Last piece on, first piece off: the underside of a table-top robot. It hides the works, clamps the rubber skirt, keeps the switch's cap in place and lets the speaker be heard.

Datum: axis, table z 0, x toward the charging port, mm. The chassis floor above is at z 14, with screw holes for 2.5 mm screws (heads 4.75 across, 2.07 high) at radius 38, at 60°, 180° and 300°, a 2.4 hole for a peg at (0, −30) and a 30 mm sound hole on the axis. The skirt's flange, 2 thick, lies between z 12 and 14, with an opening of radius 43 and a notch 4.4 wide, 1.7 deep at 90°. Outside radius 47.5 the skirt comes down past you.

The switch cap sits at x 34: knob 4.5 in x by 5 in y, sliding 2 along y and ending at z 10.3; its flange, 8.4 x 12 x 1.4, lies above z 12. Slaps may push you onto the table. 3,000 a year.

White ABS, injection moulded, with an edge gate that the skirt hides. The plate is 2 mm thick with its face at z 10 and radius 47.

A pilot ring fills the skirt's opening with 0.1 mm to spare, and a key in the notch stops the skirt turning. A bead 0.3 mm high bites into the flange on a narrow line; that grips it without bowing the plate.

The grille has 37 holes of 2.9 mm, 244 mm² in all. A collar round it reaches up to the chassis, so sound from the speaker's back can't leak in and cancel the front's.

The screw heads sit in pockets 2.4 mm deep, below the face, so they can't scratch a table. A boss behind each pocket bears on the chassis.

The slot leaves 0.6 mm round the knob at both ends of its travel. As the knob lies 0.3 mm under the face, a dish 1 mm deep lets a fingertip reach it.

The part in CadQuery (millimetres):

```python
"""Bottom cover."""

import math
import cadquery as cq

SKIRT_FLANGE_Z = 12
SKIRT_OPEN_R, SKIRT_FLANGE_T, SKIRT_KEY = 43, 2, 1.5  # its opening, the flange round it and the key that clocks it
WALL, RIB, DRAFT, ROOT = 2, 1.4, 1, 0.5  # ROOT: the radius at the foot of ribs and bosses
SCREW_HEAD_D = 4.75
CLEAR_D = 2.9
LEAD_IN = 0.4
PLAY = 0.2
FLOOR_Z = SKIRT_FLANGE_Z + SKIRT_FLANGE_T
SOUND_D = 30
PEG_D, COVER_PEG = 2, (0, -30)
KEY_W = 4
KEY_ANGLE = 90
SWITCH_X = 34
SWITCH_TRAVEL = 2
CAP_KNOB = (5, 4.5)
CAP_ROOM = 0.6
CAP_SLOT = (CAP_KNOB[1] + 2 * CAP_ROOM, CAP_KNOB[0] + SWITCH_TRAVEL + 2 * CAP_ROOM)
DISH_W, DISH_DEEP = 2.5, 1  # room for a fingertip round the knob
COVER_R, COVER_Z = 47, SKIRT_FLANGE_Z - WALL
COVER_SCREW_R, COVER_SCREW_ANGLES, COVER_SINK = 38, (60, 180, 300), 2.4
GRILLE_D, GRILLE_PITCH, GRILLE_RINGS = 2.9, 4.3, 3
PINCH_R, PINCH_W, PINCH_H = 45.6, 1.2, 0.3  # a narrow bead grips the skirt's flange without bowing the cover


def polar(r, angle, z=0):
    a = math.radians(angle)
    return cq.Vector(r * math.cos(a), r * math.sin(a), z)


def tan(angle):
    return math.tan(math.radians(angle))


def drafted(d, height, draft=DRAFT):
    """A round boss or core that narrows away from z = 0, upward or downward."""
    return cq.Workplane("XY").circle(d / 2).extrude(height, taper=draft)


def turned(points, *rounds):
    """A section (r, z) turned about Z, with the corners in rounds, (corner, radius), filleted."""
    section = cq.Sketch().polygon([*points, points[0]])
    for (x, y), radius in rounds:
        section = section.reset().vertices(cq.selectors.NearestToPointSelector((x, y, 0))).fillet(radius)
    return cq.Workplane("XZ").placeSketch(section.reset()).revolve(360, (0, 0, 0), (0, 1, 0))


def boss(d, height):
    """A drafted boss that stands on z = 0, upward or downward, with a rounded root."""
    r, foot = d / 2, math.copysign(0.1, -height)
    points = [(0, foot), (r + 2 * ROOT, foot), (r + 2 * ROOT, 0), (r, 0), (r - abs(height) * tan(DRAFT), height), (0, height)]
    return turned(points, ((r, 0), ROOT))


def collar(d, height, wall=RIB):
    """A drafted ring round a seat of diameter d, with a rounded root and a lead-in at its free end."""
    lean, lead, foot = abs(height) * tan(DRAFT / 2) * 1.2, math.copysign(LEAD_IN, height), math.copysign(0.1, -height)
    r, out = d / 2, d / 2 + wall
    points = [(r, 0), (r, foot), (out + 2 * ROOT, foot), (out + 2 * ROOT, 0), (out, 0), (out - lean, height), (r + lean + LEAD_IN, height), (r + lean, height - lead)]
    return turned(points, ((out, 0), ROOT))


def rounded(width, height, radius):
    return cq.Sketch().rect(width, height).vertices().fillet(radius).reset()


gap, cup_d = FLOOR_Z - SKIRT_FLANGE_Z, SCREW_HEAD_D + 1
screws = [polar(COVER_SCREW_R, a, COVER_Z) for a in COVER_SCREW_ANGLES]

# the plate, and its pilot in the skirt's opening
r = SKIRT_OPEN_R - 0.1
pilot = [(r, SKIRT_FLANGE_Z), (r - 0.1, FLOOR_Z - 0.6), (r - 0.5, FLOOR_Z - PLAY), (r - RIB + 0.1, FLOOR_Z - PLAY), (r - RIB, SKIRT_FLANGE_Z)]
bead = [(PINCH_R + PINCH_W / 2, SKIRT_FLANGE_Z), (PINCH_R, SKIRT_FLANGE_Z + PINCH_H), (PINCH_R - PINCH_W / 2, SKIRT_FLANGE_Z)]
cover = turned(
    [(0, COVER_Z), (COVER_R, COVER_Z), (COVER_R, SKIRT_FLANGE_Z), *bead, *pilot, (0, SKIRT_FLANGE_Z)],
    ((COVER_R, COVER_Z), 1.2),
    (pilot[-1], ROOT),
)

key = (  # clocks the skirt
    cq.Workplane("XY", origin=(SKIRT_OPEN_R - 1, 0, SKIRT_FLANGE_Z))
    .box(SKIRT_KEY + 1, KEY_W, gap - PLAY, centered=(False, True, False))
    .rotate((0, 0, 0), (0, 0, 1), KEY_ANGLE)
)
cover = cover.union(key)
cover = cover.union(collar(SOUND_D + 0.6, gap).translate((0, 0, SKIRT_FLANGE_Z)))  # keeps the sound from the speaker's back
cover = cover.union(boss(PEG_D, gap + 1.5).translate((*COVER_PEG, SKIRT_FLANGE_Z)))

for at in screws:
    cover = cover.union(boss(cup_d + 2 * RIB, gap).translate(at + cq.Vector(0, 0, WALL)))
    cover = cover.cut(drafted(cup_d, COVER_SINK).translate(at))
    cover = cover.cut(cq.Workplane("XY").circle(CLEAR_D / 2).extrude(WALL + gap).translate(at))

cover = cover.cut(cq.Workplane("XY", origin=(0, 0, COVER_Z)).circle(GRILLE_D / 2).extrude(WALL))
for k in range(1, GRILLE_RINGS + 1):
    cover = cover.cut(
        cq.Workplane("XY", origin=(0, 0, COVER_Z))
        .polarArray(k * GRILLE_PITCH, 0, 360, 6 * k)
        .circle(GRILLE_D / 2)
        .extrude(WALL)
    )

slot = rounded(*CAP_SLOT, 1)
cover = cover.cut(cq.Workplane("XY", origin=(SWITCH_X, 0, COVER_Z)).placeSketch(slot).extrude(WALL))
dish = (  # the dish round the switch
    cq.Workplane("XY", origin=(SWITCH_X, 0, COVER_Z))
    .placeSketch(
        rounded(*(size + 2 * DISH_W for size in CAP_SLOT), 1 + DISH_W),
        slot.moved(cq.Location(cq.Vector(0, 0, DISH_DEEP))),
    )
    .loft()
)
cover = cover.cut(dish)

result = cover
```
